A 382 g floor toy rests its front on this single idle wheel. It runs on a fixed 2 mm steel pin whose axis lies 7 mm above the floor, in a well 5.6 mm wide and 14.8 mm long. The toy runs straight at about 0.37 m/s and also spins about a point 56 mm behind the wheel, which then has to slide sideways without gripping. When a child leans on the toy, the wheel carries up to 110 N standing still. Floors are smooth and indoors, and nobody will oil it. The yearly need is 100,000.

Sliding sideways matters as much as rolling, so the wheel is hard, slippery acetal without a tyre. It also runs dry on steel.

The pin's height sets the diameter at 14 mm. The rim is 4.2 mm wide, and 1.6 mm radii on both edges leave a flat only 1 mm wide, so no sharp edge catches when the toy spins.

The hub is the full 5 mm wide, which leaves 0.6 mm of side room in the well and keeps the rim off its walls. Under 110 N the bore sees about 110 / (2 × 4.4) = 12.5 MPa between its lead-ins, which acetal bears at rest. The bore is 2.15 mm, a free fit.

Between hub and rim the wheel is dished on both sides to a 1.6 mm web, so that it has no thick core to sink as it cools.

The part in build123d (millimetres):

```python
"""Free wheel, drawn with its middle at the origin and its axis along z. Crowned, so that it skids sideways when the toy spins."""

from build123d import *

PIN_D = 2
FREE_WHEEL_D = 14
FREE_WHEEL_W = 5


def bore(z0, z1, d=PIN_D + 0.15):
    """A bore with a lead-in at each end."""
    with BuildSketch(Plane.XZ) as section:
        Polygon((0, z0), (d / 2 + 0.2, z0), (d / 2, z0 + 0.3), (d / 2, z1 - 0.3), (d / 2 + 0.2, z1), (0, z1), align=None)
    revolve(section.sketch, Axis.Z, mode=Mode.SUBTRACT)


half, hub, rim, web = FREE_WHEEL_W / 2, 2.2, FREE_WHEEL_D / 2 - 2.2, 0.8
with BuildPart() as part:
    with BuildSketch(Plane.XZ) as section:
        dish = [(0, half), (hub, half), (hub + 0.1, web), (rim - 0.1, web), (rim, half - 0.4), (FREE_WHEEL_D / 2, half - 0.4)]
        Polygon(*[(r, -z) for r, z in dish], *dish[::-1], align=None)
        fillet(section.vertices().group_by(Axis.X)[-1], 1.6)
    revolve(axis=Axis.Z)
    bore(-half, half)

result = part.part
```
